Elbow pivot of a rock breaker arm: this part sits in the dipper and turns on a fixed 80 mm pin. Measure from the dipper's mid-plane.

- The dipper's two side plates are S355, 10 mm thick, with inner faces 220 mm apart.
- The fork that holds the pin is 289 mm wide inside. A 4 mm thrust washer lies at each side, and I want 0.5 mm of play beside each.
- Two bronze bushes, 95 mm outside and 80 mm long, are pressed in from the ends. A dust seal, 95 × 6 mm, goes in after each.
- Grease comes through the pin to the bushes.

The pivot sees up to an estimated 500 kN when the dipper's cylinder stands on its end stop, and slow swinging otherwise. Rock dust everywhere. We build 40 a year.

Fork, washers and play leave 289 − 8 − 1 = 280 mm, which is the length. Each end has a 95 mm seat, 86 mm deep: 80 for the bush and 6 for its seal. Between the seats the bore closes to 90 mm. That gives the bushes a shoulder to be pressed against, and still stands 5 mm clear of the pin.

The outside is 160 mm, so 32.5 mm of wall remains round the seats. It spreads the load of each bush into a side plate only 10 mm thick, and stays stiff under the ring seams. The side plates cross the boss over the bushes, so the load has a short way. On 80 mm of pin and two 80 mm bushes, 500 kN is 39 MPa.

I turn it from hollow S355 bar, which welds readily to the plates. Seats and end faces are finished after welding, in one line, because the seams would pull finished bores out of true.

The part in CadQuery (millimetres):

```python
"""Elbow boss, along z from one end face at z = 0; the dipper's mid-plane lies at z = 140."""

import cadquery as cq

EDGE = 1  # lead-in on bores and shaft ends
SEAL_W = 6
PIVOT_WIDTH = 280

d = 80
length = PIVOT_WIDTH
seat, bush, boss = 95, 80, 160

result = (
    cq.Workplane("XY")
    .circle(boss / 2)
    .extrude(length)
    .faces(">Z")
    .workplane()
    .cboreHole(d + 10, seat, bush + SEAL_W)
    .faces("<Z")
    .workplane()
    .hole(seat, bush + SEAL_W)
    .faces("<Z or >Z")
    .edges()
    .chamfer(EDGE)
)
```
